Two of these go into each chuck, 1,000 a year. A hand key turns one, and it drives the chuck's scroll.

All distances are measured outward from the chuck's axis, along the pinion's own. The rim has a 22 mm bore from 36 to 50; the hub has an 8 mm bore from 11 to 20. The part is pushed in from outside and mustn't stand out of the rim. The scroll has 35 crown teeth, module 2, between 25.5 and 35.6, with straight flanks from a 60 degree cutter; the ratio is 35 to 8. At 35 the crown's teeth are 0.7 mm thinner than standard, and they rise only 1.3 mm above the pitch cone. A fixed 4 mm pin crosses at 43, its centre 10.1 mm beside the pinion's axis, and is there to keep the pinion in.

The key has a 7.9 mm square, 12 long. Pupils will put 22 Nm on it. Grease, with some chips.

At the teeth's mean radius of 7 mm, 22 Nm is 3.1 kN, a lot for eight small teeth. They need a hard skin over a tough core, so the material is 16MnCr5: turned, broached, milled, case hardened, and ground on the journals.

I thicken the teeth by 0.45 mm and give each gap one round root. The estimate is still about 490 MPa there, to be tested.

A 21.94 mm head runs in the rim and a 7.94 mm pilot in the hub, so the teeth sit between two bearings. The pilot meets the teeth in a 1 mm fillet, as the bending peaks there. The teeth stay under 20 mm across and pass through the rim's bore.

A groove 4.15 wide, turned down to 16 mm, clears the pin by 0.1 mm and lets the pinion turn but not leave. The socket is 8.1 square and 9 deep, with a countersink to lead the key in. The outer end stops 1.5 mm inside the rim.

The part in build123d (millimetres):

```python
"""Pinion. z = 0 on the chuck's axis; a tooth points along +x."""

from math import acos, asin, atan, cos, degrees, hypot, pi, radians, sin, tan
from build123d import *

EDGE = 0.5  # broken edges and lead-ins
DRILL_POINT = tan(radians(20))  # height of a 140 degree point for each mm of radius
PLAY = 0.06  # running fits
MODULE, PINION_TEETH, CROWN_TEETH, VEE = 2, 8, 35, 30
PINION_ADDENDUM = 2
PINION_THICKER = 0.45
PINION_D, PINION_PILOT_D, PINION_FILLET, PINION_NECK_D = 22, 8, 1, 12
PINION_PILOT_R, PINION_TOE_R, PINION_HEAD_R, PINION_END_R = 14.5, 26, 38, 48.5  # from the chuck's axis
PINION_GROOVE_R, PINION_GROOVE_W, PINION_GROOVE_D = 43, 4.15, 16
SOCKET_W = 8.1
SOCKET_L = 9
SOCKET_DRILL = 8.3
SOCKET_DRILL_L = 10.5
SOCKET_SINK_D = 11.5
CROWN_R = MODULE * CROWN_TEETH / 2
PITCH_CONE = atan(PINION_TEETH / CROWN_TEETH)
CONE_L = CROWN_R / cos(PITCH_CONE)
PINION_TIP_CONE = PITCH_CONE + atan(PINION_ADDENDUM / CONE_L)
PRESSURE_ANGLE = radians(VEE + 1.9)  # the V cutter's flank, square to the sloping root


def polar(r, angle):
    return r * cos(radians(angle)), r * sin(radians(angle))


def chamfered(*corners):
    """A half section from corners (r, z) or (r, z, chamfer)."""
    points = []
    for k, corner in enumerate(corners):
        if len(corner) == 2:
            points.append(corner)
            continue
        r, z, size = corner
        for other in (corners[k - 1], corners[(k + 1) % len(corners)]):
            share = size / hypot(other[0] - r, other[1] - z)
            points.append((r + (other[0] - r) * share, z + (other[1] - z) * share))
    return points


PINION = chamfered(
    (0, PINION_PILOT_R), (PINION_PILOT_D / 2 - PLAY / 2, PINION_PILOT_R, 1), (PINION_PILOT_D / 2 - PLAY / 2, PINION_TOE_R), (PINION_TOE_R * tan(PINION_TIP_CONE), PINION_TOE_R),
    ((CROWN_R - 1) * tan(PINION_TIP_CONE), CROWN_R - 1), ((CROWN_R - 1) * tan(PINION_TIP_CONE), CROWN_R), (PINION_NECK_D / 2, CROWN_R), (PINION_NECK_D / 2, PINION_HEAD_R),
    (PINION_D / 2 - PLAY / 2, PINION_HEAD_R, EDGE), (PINION_D / 2 - PLAY / 2, PINION_GROOVE_R - PINION_GROOVE_W / 2), (PINION_GROOVE_D / 2, PINION_GROOVE_R - PINION_GROOVE_W / 2),
    (PINION_GROOVE_D / 2, PINION_GROOVE_R + PINION_GROOVE_W / 2), (PINION_D / 2 - PLAY / 2, PINION_GROOVE_R + PINION_GROOVE_W / 2), (PINION_D / 2 - PLAY / 2, PINION_END_R, EDGE), (0, PINION_END_R))


def half_section(points, plane=Plane.XZ):
    with BuildSketch(plane) as section:
        Polygon(*points, align=None)
    return section.sketch


def drilled(d, depth):
    """A blind hole down from the origin, with the drill's point."""
    with BuildPart() as hole:
        revolve(half_section([(0, 0), (d / 2, 0), (d / 2, -depth), (0, -depth - d / 2 * DRILL_POINT)]), Axis.Z)
    return hole.part


DOWN = (Align.CENTER, Align.CENTER, Align.MAX)


def pinion_flank():
    """Three points (radial, across) of a gap's flank at the heel: the spherical involute at base, pitch and tip cone."""
    base = asin(sin(PITCH_CONE) * cos(PRESSURE_ANGLE))

    def unrolled(cone):
        return acos(min(cos(cone) / cos(base), 1)) / sin(base) - acos(min(tan(base) / tan(cone), 1))

    half_gap = (pi / 2 - PINION_THICKER / MODULE) / PINION_TEETH
    return [polar(CROWN_R * tan(cone), degrees(half_gap + unrolled(cone) - unrolled(PITCH_CONE))) for cone in (base, PITCH_CONE, PINION_TIP_CONE + 0.003)]


def pinion_gap():
    """Two flanks, and one round root that is tangent to both."""
    foot, middle, tip = pinion_flank()
    with BuildPart() as gap:
        for z in (PINION_TOE_R - PINION_FILLET, CROWN_R + 0.5):
            with BuildSketch(Plane.XY.offset(z)):
                with BuildLine():
                    left, right = [ThreePointArc(*[(x, side * y) for x, y in (foot, middle, tip)]) for side in (1, -1)]
                    TangentArc(left @ 0, right @ 0, tangent=-(left % 0))
                    Polyline(tip, (tip[0] + 2, 0), (tip[0], -tip[1]))
                make_face()
                scale(by=z / CROWN_R, about=(0, 0, 0))
        loft(ruled=True)
    return gap.part


with BuildPart() as pinion:
    revolve(half_section(PINION), Axis.Z)
    fillet(pinion.edges().filter_by_position(Axis.Z, PINION_TOE_R - 0.01, PINION_TOE_R + 0.01).filter_by(GeomType.CIRCLE).sort_by(SortBy.RADIUS)[0], PINION_FILLET)
    with PolarLocations(0, PINION_TEETH, 180 / PINION_TEETH):
        add(pinion_gap(), mode=Mode.SUBTRACT)
    with Locations((0, 0, PINION_END_R)):
        add(drilled(SOCKET_DRILL, SOCKET_DRILL_L), mode=Mode.SUBTRACT)
        CounterSinkHole(SOCKET_DRILL / 2, SOCKET_SINK_D / 2, SOCKET_L, 90)
        Box(SOCKET_W, SOCKET_W, SOCKET_L, align=DOWN, mode=Mode.SUBTRACT)

result = pinion.part
```
